Each jaw of a gripper needs a seat for its finger that also shields the window the jaw moves in. Datum: jaw's top face, midway between its finger screws.

- Jaw top: 32.6 x 16 mm; M6 threads at x ±10, each with a 10 mm seat 2.6 deep; M3 thread in the middle, with a 4 x 1 O-ring sunk round it in the jaw, which seals against your seat's underside.
- Centring sleeves: 10 h7, 6 long, two stacked at each M6. The upper one must stand out 3 above your seat.
- Cover: 0.3 below the datum. Over the stroke its window reaches x ±26.8, y ±8.3.
- Lip frame, to be carried underneath: middle line 55.3 x 22, corners 3; base 2.6 wide; 1.85 high, to be bent by 0.3.
- Small O-rings, 10 x 1, round the sleeves.
- The other jaw's plate has its middle 67 away.

Fingers bring 125 Nm, coolant and chips. Make 1,200 a year.

Chips and clamped fingers would mark aluminium, so this is C45, milled from flat bar on both sides, ground underneath and nickel plated.

The stacked sleeves fix the height: 12 - 2.6 - 3 = 6.4 mm. I split it into a shield 3.4 mm thick and a pad 3 mm high. The pad is 33 x 16 mm, like the jaw's top, so the finger screws clamp straight through solid metal.

The shield is 59 x 26 mm, just enough to hold the lip frame. The frame's groove is 2.5 mm wide, so the base is pressed in, and 1.25 mm deep: 1.85 less 0.3 of bend and 0.3 of gap.

Two 10 mm bores take the sleeves, with O-ring seats 0.75 mm deep below. A sunk M3 screw in the middle keeps the plate on while no finger is fitted.

The model, in FreeCAD:

```python
"""Sliding plate."""

import FreeCAD as App
import Part
from FreeCAD import Vector

CLEARANCE = {3: 3.4, 4: 4.5, 5: 5.3, 6: 6.4}
COUNTERBORE = {3: 6, 4: 7.5, 6: 10.5}
LEAD_IN = 0.3
GROOVE_DEPTH = 0.75
LIP_H = 0.75
LIP_BASE_H = 1.1
LIP_GROOVE_W = 2.5
TOP_Z = 53.3
SLEEVE_EDGE = 0.2
SEAT_D = 10
JAW_TOP_Z = 55.1
LID_T = 1.5
LID_TOP_Z = TOP_Z + LID_T
FINGER_X, FINGER_PITCH = 33.5, 20
PLATE_L, PLATE_T, PLATE_R = 59, 3.4, 2.5
PAD_L, PAD_H, PAD_R = 33, 3, 0.5
PLATE_W, PAD_W, PLATE_SCREW_GRIP = 26, 16, 1.7
PLATE_RING_L, PLATE_RING_W, PLATE_RING_R = 55.3, 22, 3  # the ring surrounds the cover's window over the whole stroke
PLATE_LIP_SQUEEZE = 0.3
PLATE_GROOVE_DEPTH = LIP_BASE_H + LIP_H - PLATE_LIP_SQUEEZE - (JAW_TOP_Z - LID_TOP_Z)
SLEEVE_RING_SEAT = (12.6, GROOVE_DEPTH)
SIDES = (1, -1)
FINGER_XS = [FINGER_X - i * FINGER_PITCH / 2 for i in SIDES]


def rounded_block(length, width, height, radius, z=0):
    """A block centred on the z axis, with its upright edges rounded."""
    block = Part.makeBox(length, width, height, Vector(-length / 2, -width / 2, z))
    return block.makeFillet(radius, [e for e in block.Edges if e.BoundBox.ZLength > height / 2])


def plate_ring(offset):
    """The block inside the ring's middle line, so much further out."""
    return rounded_block(PLATE_RING_L + 2 * offset, PLATE_RING_W + 2 * offset, PLATE_GROOVE_DEPTH, PLATE_RING_R + offset)


plate = rounded_block(PLATE_L, PLATE_W, PLATE_T, PLATE_R)
plate = plate.fuse(rounded_block(PAD_L, PAD_W, PAD_H, PAD_R, PLATE_T)).removeSplitter()
plate = plate.cut(plate_ring(LIP_GROOVE_W / 2).cut(plate_ring(-LIP_GROOVE_W / 2)))

top = PLATE_T + PAD_H
seat_r = SEAT_D / 2
ring_d, ring_depth = SLEEVE_RING_SEAT
for x in FINGER_XS:
    x -= FINGER_X
    plate = plate.cut(Part.makeCylinder(seat_r, top, Vector(x, 0, 0)))
    plate = plate.cut(Part.makeCone(seat_r, seat_r + LEAD_IN, LEAD_IN, Vector(x, 0, top - LEAD_IN)))
    plate = plate.cut(Part.makeCylinder(ring_d / 2, ring_depth, Vector(x, 0, 0)))
    plate = plate.cut(Part.makeCone(seat_r + SLEEVE_EDGE, seat_r, SLEEVE_EDGE, Vector(x, 0, GROOVE_DEPTH)))

plate = plate.cut(Part.makeCylinder(CLEARANCE[3] / 2, top))
plate = plate.cut(Part.makeCylinder(COUNTERBORE[3] / 2, top - PLATE_SCREW_GRIP, Vector(0, 0, PLATE_SCREW_GRIP)))

result = plate.removeSplitter()
Part.show(result)
```
